- Keeps apart, and together, the two sheet walls between which a drone's batteries hang.
- Datum: midway between the walls. Their inner faces are at ±207 mm; each is 1.5 mm thick and takes an M5 x 10 screw from outside at each rod.
- Each battery weighs 18.5 kg and rests on ledges along the walls' lower edges, which tends to spread them.
- On two of the four rods, rubber buffer rings, 35 mm outside and bought to suit the rod, sit at ±165 mm. A battery presses on them sideways with up to 200 N in all.
- Room for the rod itself: 25 mm across.
- Wash water and spray.
- Yearly need: 400, all alike.

The pull from the spreading walls is small. The side push on the buffers matters more. Each ring takes 100 N, 42 mm from a wall, which bends the rod by 4.2 N m. A 10 mm round bar has a section modulus of 98 mm³, so the stress is 43 MPa, low for 6061-T6. The same diameter leaves 2.5 mm of metal round an M5 thread.

The rod is plain bar, sawn to 414 mm, the distance between the walls. Its square ends are the spacers: tightening the screws can't pull the walls closer, and the walls can't spread. Each end is tapped M5 to 11 mm, for the 8.5 mm of screw that comes through the sheet.

No shoulders hold the buffers. Their bore is ordered slightly under 10 mm, so they grip where they are pushed. That keeps all four rods the same. Anodising protects them from the spray.

The part in CadQuery (millimetres):

```python
"""Tie rod."""

import cadquery as cq

PITCH = {3: 0.5, 4: 0.7, 5: 0.8, 6: 1, 8: 1.25, 10: 1.5, 12: 1.75}
BAY_Y = 207
TIE_ROD_D = 10


def tap(wp, d, depth):
    """A blind tapped hole at the workplane's points: the thread, and the tap drill's hole beyond it."""
    return wp.cboreHole(round(d - PITCH[d], 1), d, depth, depth + 2.5 * PITCH[d])


tie = cq.Workplane("XY").circle(TIE_ROD_D / 2).extrude(BAY_Y, both=True)
for end in (">Z", "<Z"):
    tie = tap(tie.faces(end).workplane(), 5, 11)

result = tie
```
